Upper half of a robotic mower's sealed chassis. Datum: x centre plane, y nose, z ground; mm.

- Tub: lugs at z142, x/y ±55/63.5, ±92.5/146, ±119.5/250, ±127/347, ±134.5/458, ±30/505.5. Foam between, 4 thick on z142, pressed to 2.8, along ±80/73, ±83/168, ±109/203, ±111/330, ±125/370, ±125/463, ±102/496.
- Height carriage, rising to z187: 8 mm guide rods ±40/277, tops z203; 8 mm screw journal 0/292, with a 7.5 x 1.5 O-ring, its 44 mm knob above z206.
- M8 detent, radial to the knob, z213.
- Keypad board, underside z200, screws ±38/341, ±38/375, ±38/419, 0/333, 0/381; 12 mm keys at x0, ±20, y348.5, 365.5, but at 0/365.5 a lamp's window of the same size.
- 3 mm hinge pins across, y/z 200/212 (lid), 391/234 (STOP key); key spring 0/435.
- Safety key, 13.7 mm, 30/326. Vent, 8 mm, -72/384.
- Shell plungers, 18.4 mm, rising 6, at ±113/166, ±75/513; 42 N each. Their caps lie on z152, each with two 2.9 mm screws, 20 either side in x.

Hose jets, sunlight. 30,000 yearly.

So many seats in one piece call for injection moulding, and PP with 30% glass keeps the rim stiff between screws. It must be a UV-stabilised grade, as plain PP turns brittle in sunlight. The plate is 3 mm thick. Its screw bosses land on the tub's lugs, so the seal is pressed by 30% however hard the screws are driven. A rib about 2.5 mm wide does the pressing.

A hump rises to z 184 and the console to z 206. The guide rods' sockets hang down to z 188, 1 mm above the raised carriage.

The plungers move, so I keep them out of the dry side: each stands in a well outside the seal line, with a 9 mm drain. Ribs under the ears carry the 42 N.

Two slides form the hinge holes, cored 2.92 mm so that they grip the 3 mm pins. The detent's hole is drilled and tapped after moulding. Nine shallow ticks round the knob show the height.

The part in CadQuery (millimetres):

```python
"""Deck. The upper chassis: a plate whose rim presses the seal, a hump over cutter and board, the console, and four ears with drained wells for the shell mounts."""

import math
import cadquery as cq

CUT_LOW = 20
CUT_HIGH = 60
CONSOLE_Z = 206
LID_HINGE = (200, 212)
LID_STOP_Y = 202.3
LUG_X = 33
LUG_T = 4.2
LUG_R = 4.5
PIN_D = 3
KEY_HINGE = (391, 234)
KEY_SPRING_Y = 435
TRAY_X = 30.4
TRAY_EDGE = [(384.5, 212), (393.5, 212), (399.7, 214.3), (402, 232)]
WALL, RIM_Z, DECK_Z, HUMP_Z = 3, 142, 152, 184
SEAL_LINE = [(80, 73, 18), (83, 168, 14), (109, 203, 30), (111, 330, 20), (125, 370, 20), (125, 463, 18), (102, 496, 18)]
HUMP_PLAN, CONSOLE_PLAN = [(64, 180, 20), (64, 296, 20), (92, 342, 20), (92, 474, 20)], [(52, 210, 12), (52, 455, 12)]
SEAL_T = 4
SEAL_SQUEEZE = 1.2
VENT_AT = (-72, 384)
VENT_D = 8
RIM_SCREWS = [(55, 63.5), (92.5, 146), (119.5, 250), (127, 347), (134.5, 458), (30, 505.5)]
CUP_TOP = 112
GUIDE_AT = (40, 277)
GUIDE_D = 8
SLIDER_Z = (CUP_TOP - 19, CUP_TOP + 15)
LEAD_Y = 292
LEAD = 45
JOURNAL_D = 8
NUT_L = 18
NUT_FLANGE = 3.5
WASHER_T = 1.6
CLIP_T = 0.7
LEAD_Z = (CUT_LOW + CUP_TOP - NUT_L, CUT_HIGH + CUP_TOP + NUT_FLANGE)
CLIP_Z = (LEAD_Z[0] - WASHER_T - CLIP_T, LEAD_Z[1] + WASHER_T)
KNOB_R = 22
CUT_STEP = 5
KNOB_TICKS = LEAD // CUT_STEP
DETENT_D = 8
DETENT_L = 16
DETENT_X = KNOB_R + 0.3
DETENT_Z = CONSOLE_Z + 7
MOUNTS = [(113, 166), (75, 513)]
MOUNT_SCREW = 20
WELL_Z = 134
DRAIN_D = 9
BOARD_T = 1.6
KEYPAD_Y = 379
KEYPAD_Z = 199.9
KEYPAD_SCREWS = [(38, -38), (38, -4), (38, 40), (0, -46), (0, 2)]
MAT_Y, BUTTONS, LAMP_AT = 357, [(-20, -8.5), (0, -8.5), (20, -8.5), (-20, 8.5), (20, 8.5)], (0, 8.5)
SAFETY_AT = (30, 326)
SMALL, LARGE = (2.2, 3.3, 6.5), (2.7, 3.9, 8)


def slope(angle):
    return math.tan(math.radians(angle))


def paired(points):
    """Each point and its mirror image on the other side."""
    return [(side * p[0], *p[1:]) for p in points for side in ((-1, 1) if p[0] else (1,))]


def keypad_screws(y=0):
    return paired([(x, y + dy) for x, dy in KEYPAD_SCREWS])


def whole(half):
    """A symmetric outline from its left half."""
    return [*half, *((-p[0], *p[1:]) for p in half[::-1] if p[0])]


def oblong(w, h, r=0, x=0, y=0):
    return [(x + i * w / 2, y + j * h / 2, r) for i, j in ((1, -1), (1, 1), (-1, 1), (-1, -1))]


def corner(points, k):
    """The directions into and out of a corner, the angle between them, and the way outward."""
    before, at, after = (cq.Vector(*points[i % len(points)][:2]) for i in (k - 1, k, k + 1))
    a, b = (at - before).normalized(), (after - at).normalized()
    return a, b, math.atan2(a.cross(b).z, a.dot(b)), cq.Vector(a.y + b.y, -a.x - b.x).normalized()


def grown(points, grow):
    """Corners (x, y, radius), anticlockwise, moved outward by grow."""
    moved = []
    for k, (x, y, *r) in enumerate(points):
        _, _, turn, out = corner(points, k)
        reach = grow / math.cos(turn / 2)
        moved.append((x + out.x * reach, y + out.y * reach, max(r[0] + math.copysign(1, turn) * grow, 0.3) if any(r) else 0))
    return moved


def outline(points, z=0, grow=0):
    """A closed wire through such corners."""
    bends, edges = [], []
    for k, (x, y, r) in enumerate(grown(points, grow)):
        a, b, turn, out = corner(points, k)
        tip, run = cq.Vector(x, y, z), r * abs(math.tan(turn / 2))
        bends.append((tip - a * run, tip - out * math.copysign(r / math.cos(turn / 2) - r, turn), tip + b * run, r))
    for k, (start, middle, end, r) in enumerate(bends):
        edges += [cq.Edge.makeThreePointArc(start, middle, end)] if r else []
        edges.append(cq.Edge.makeLine(end, bends[(k + 1) % len(bends)][0]))
    return cq.Wire.assembleEdges(edges)


def prism(points, z0, z1, draft=1, grow=0, edge=0):
    """An outline drawn from its root at z0 to z1; it narrows by the draft, and its upper edge may be rounded."""
    if draft:
        solid = cq.Solid.makeLoft([outline(points, z0, grow), outline(points, z1, grow - abs(z1 - z0) * slope(draft))], True)
    else:
        solid = cq.Solid.extrudeLinear(outline(points, z0, grow), [], cq.Vector(0, 0, z1 - z0))
    return cq.Workplane(obj=solid).faces(">Z").edges().fillet(edge).val() if edge else solid


def post(d, z0, z1, at=(0, 0), draft=0.6):
    """A boss or core pin of diameter d at its root z0."""
    height, base, way = abs(z1 - z0), cq.Vector(at[0], at[1], z0), cq.Vector(0, 0, math.copysign(1, z1 - z0))
    return cq.Solid.makeCone(d / 2, d / 2 - height * slope(draft), height, base, way) if draft else cq.Solid.makeCylinder(d / 2, height, base, way)


def pin(d, z0, z1, at=(0, 0)):
    return post(d, z0, z1, at, 0)


def bore(d, mouth, floor, at=(0, 0)):
    """A cored hole, of diameter d half way down."""
    return post(d + abs(floor - mouth) * slope(0.65), mouth, floor, at, 0.65)


def cross_pin(d, x0, x1, at):
    """A cylinder along x through (y, z)."""
    return cq.Solid.makeCylinder(d / 2, x1 - x0, cq.Vector(x0, *at), cq.Vector(1, 0, 0))


def rib(a, b, z0, z1, t=2, draft=0.6):
    """A rib from a to b, t thick at its root z0."""
    way = cq.Vector(b[0] - a[0], b[1] - a[1])
    place = cq.Location(cq.Vector(a[0], a[1], 0), cq.Vector(0, 0, 1), math.degrees(math.atan2(way.y, way.x)))
    return prism(oblong(way.Length, t, 0, way.Length / 2), z0, z1, draft).moved(place)


def spun(solid, count, start=0):
    return [solid.rotate(cq.Vector(0, 0, 0), cq.Vector(0, 0, 1), start + k * 360 / count) for k in range(count)]


def twins(solids):
    return [s for solid in solids for s in (solid, solid.mirror("YZ"))]


def across(side, half):
    """An outline in y and z, drawn across from -half to half."""
    return prism(side, -half, half, 0).moved(cq.Location(cq.Plane.named("YZ")))


def ring(points, inner, outer, z0, z1, draft=1):
    """A wall along an outline, between two distances from it."""
    return prism(points, z0, z1, draft, outer).cut(prism(points, z0, z1, -draft, inner))


def group(solids):
    """Several solids on one workplane."""
    return cq.Workplane("XY").newObject(solids)


def hinge_lugs():
    """The deck's left lugs: the lid's hangs forward, so that its front wall swings under it and stops there; the STOP key's stands upright."""
    (y, z), r = LID_HINGE, LUG_R - 0.5
    lid = [(y + 12, HUMP_Z - 1), (y + 11.6, CONSOLE_Z - 1), (y + 3, z + r, 3), (y - r, z + r, r - 0.5), (y - r, z - r + 1, 2), (LID_STOP_Y + 0.1, z - 8), (LID_STOP_Y - 0.1, HUMP_Z - 1)]
    y, z = KEY_HINGE
    key = [(y + LUG_R, CONSOLE_Z - 1), (y + r, z + r, r - 0.5), (y - r, z + r, r - 0.5), (y - LUG_R, CONSOLE_Z - 1)]
    return [
        across(side, 50).intersect(prism(oblong(LUG_T + (at[1] - side[0][1]) * 2 * slope(0.55), 30, 0, LUG_X, at[0]), side[0][1], at[1] + 6, 0.55))
        for side, at in ((lid, LID_HINGE), (key, KEY_HINGE))
    ]


def key_stop():
    """The STOP key's spring holds its hinge frame against this rib."""
    (y, z), (y1, z1) = TRAY_EDGE[2:]
    face = [(y + (at - z) * (y1 - y) / (z1 - z), at) for at in (z + 5, CONSOLE_Z - 1)]
    side = [*face, (y + 6, CONSOLE_Z - 1), (y + 4, z + 5)]
    return across(side, 50).intersect(prism(oblong(2.8, 30, 0, TRAY_X - 1.6, y), CONSOLE_Z - 1, z + 6, 0.55))


def detent_boss():
    side = [(LEAD_Y - 6.4, CONSOLE_Z), (LEAD_Y + 6.4, CONSOLE_Z), (LEAD_Y + 6.2, DETENT_Z + 6.3, 5.9), (LEAD_Y - 6.2, DETENT_Z + 6.3, 5.9)]
    return across(side, 50).intersect(prism(oblong(11, 20, 0, DETENT_X + 6, LEAD_Y), CONSOLE_Z, DETENT_Z + 7))


def detent_hole(d=DETENT_D):
    return cross_pin(d, KNOB_R, KNOB_R + DETENT_L, (LEAD_Y, DETENT_Z))


line, under, ceiling, socket = whole(SEAL_LINE), DECK_Z - WALL, CONSOLE_Z - WALL, CUT_HIGH + SLIDER_Z[1] + 1
mounts, cap_screws = paired(MOUNTS), paired([(x + dx, y) for x, y in MOUNTS for dx in (-MOUNT_SCREW, MOUNT_SCREW)])
boards, bearing = keypad_screws(KEYPAD_Y), CLIP_Z[1] + CLIP_T + 0.6
x, y = MOUNTS[0]
ears = [
    prism([(80, y - 22), (x + 27, y - 13, 11), (x + 27, y + 13, 11), (x - 8, y + 38), (80, y + 38)], under, DECK_Z),
    *(rib((x + dx, y + dy), (x + dx / 2, y + dy / 2), under, under - 5, 2.4) for dx, dy in ((-16, -15), (-13, 9.5))),
]
x, y = MOUNTS[1]
ears += [
    prism([(x - 26.5, 486), (x + 22, 486), (x + 27, y + 12, 11.5), (x - 26.5, y + 12, 11)], under, DECK_Z),
    *(rib((x + dx, 498), (x + dx, y), under, under - 2.5, 2) for dx in (-MOUNT_SCREW, MOUNT_SCREW)),
]

deck = cq.Workplane(obj=prism(line, under, DECK_Z, 1, 1.3, 1)).union(group([ring(line, -1.3, 1.3, under, RIM_Z + SEAL_T - SEAL_SQUEEZE)]))
deck = deck.union(group([
    prism(whole(HUMP_PLAN), under, HUMP_Z, 3, 0, 8),
    prism(whole(CONSOLE_PLAN), HUMP_Z - 1, CONSOLE_Z, 2, 0, 2),
    *twins(ears),
]))
deck = deck.union(group([s for at in paired(RIM_SCREWS) for s in (post(LARGE[2] + 11, under, DECK_Z, at), post(LARGE[2] + 0.5, under, RIM_Z, at))]))
deck = deck.cut(group([
    prism(whole(HUMP_PLAN), under, HUMP_Z - WALL, 3, -WALL, 5),
    prism(whole(CONSOLE_PLAN), HUMP_Z - WALL, ceiling, 2, -WALL),
]))
# Hanging below the plate, outside the seal: wells and their caps' bosses. Hanging inside the console: the keypad board's bosses, the sockets of the guide rods, the lead screw's bearing
deck = deck.union(group([
    *(post(24.4, under, WELL_Z - 2.5, at) for at in mounts),
    *(post(SMALL[2], under, RIM_Z + 0.5, at) for at in cap_screws),
    *(post(SMALL[2] + 0.5, ceiling + 1, KEYPAD_Z + BOARD_T, at) for at in boards),
    *(post(13.5, ceiling + 1, socket, at) for at in paired([GUIDE_AT])),
    post(15, ceiling + 1, bearing, (0, LEAD_Y)),
]))
# On top: hinge lugs, the STOP key's ribs and spigot, the safety key's socket, the detent's boss, and bosses over the keypad's screws
deck = deck.union(group([
    *twins([*hinge_lugs(), key_stop()]),
    post(18.5, CONSOLE_Z - 1, CONSOLE_Z + 4, SAFETY_AT),
    post(7.4, CONSOLE_Z, CONSOLE_Z + 2.5, (0, KEY_SPRING_Y), 2),
    detent_boss(),
    *(post(SMALL[2], CONSOLE_Z, CONSOLE_Z + 5, at, 2) for at in boards),
]))
deck = deck.cut(group([
    *(post(19.3, DECK_Z, WELL_Z, at, 0.55) for at in mounts),
    *(bore(SMALL[0], DECK_Z, DECK_Z - 7.8, at) for at in cap_screws),
    *(bore(LARGE[1], RIM_Z, DECK_Z, at) for at in paired(RIM_SCREWS)),
    *(bore(SMALL[0], KEYPAD_Z + BOARD_T, ceiling + 7, at) for at in boards),
    *(post(GUIDE_D + 0.05, ceiling + 0.5, socket, at, -0.6) for at in paired([GUIDE_AT])),
    post(JOURNAL_D + 0.2, CONSOLE_Z - 2, LEAD_Z[1], (0, LEAD_Y), -0.6),
    pin(10.4, CONSOLE_Z - 2, CONSOLE_Z, (0, LEAD_Y)),
    pin(14, CONSOLE_Z, CONSOLE_Z + 4, SAFETY_AT),
    pin(VENT_D, HUMP_Z - WALL, HUMP_Z, VENT_AT),
    *(pin(12.4, ceiling, CONSOLE_Z, (x, MAT_Y + y)) for x, y in [*BUTTONS, LAMP_AT]),
    *(cross_pin(PIN_D - 0.08, -40, 40, at) for at in (LID_HINGE, KEY_HINGE)),
    *(tick.translate(cq.Vector(0, LEAD_Y, 0)) for tick in spun(prism(oblong(5, 1, 0, KNOB_R + 4), CONSOLE_Z, CONSOLE_Z - 0.4, 5), KNOB_TICKS, 180)),
]))
# The wells' drains, the detent's thread and the hollow under it, and lead-ins for the guide rods and the lead screw
deck = deck.cut(group([
    *(pin(DRAIN_D, WELL_Z - 2.5, WELL_Z, at) for at in mounts),
    detent_hole(),
    prism(oblong(6.6, 8.4, 1, DETENT_X + 6, LEAD_Y), ceiling, CONSOLE_Z + 0.3),
    *(post(GUIDE_D + 3, z, z + 2.5, at, 35) for at, z in [*((at, socket) for at in paired([GUIDE_AT])), ((0, LEAD_Y), bearing)]),
]))

result = deck
```
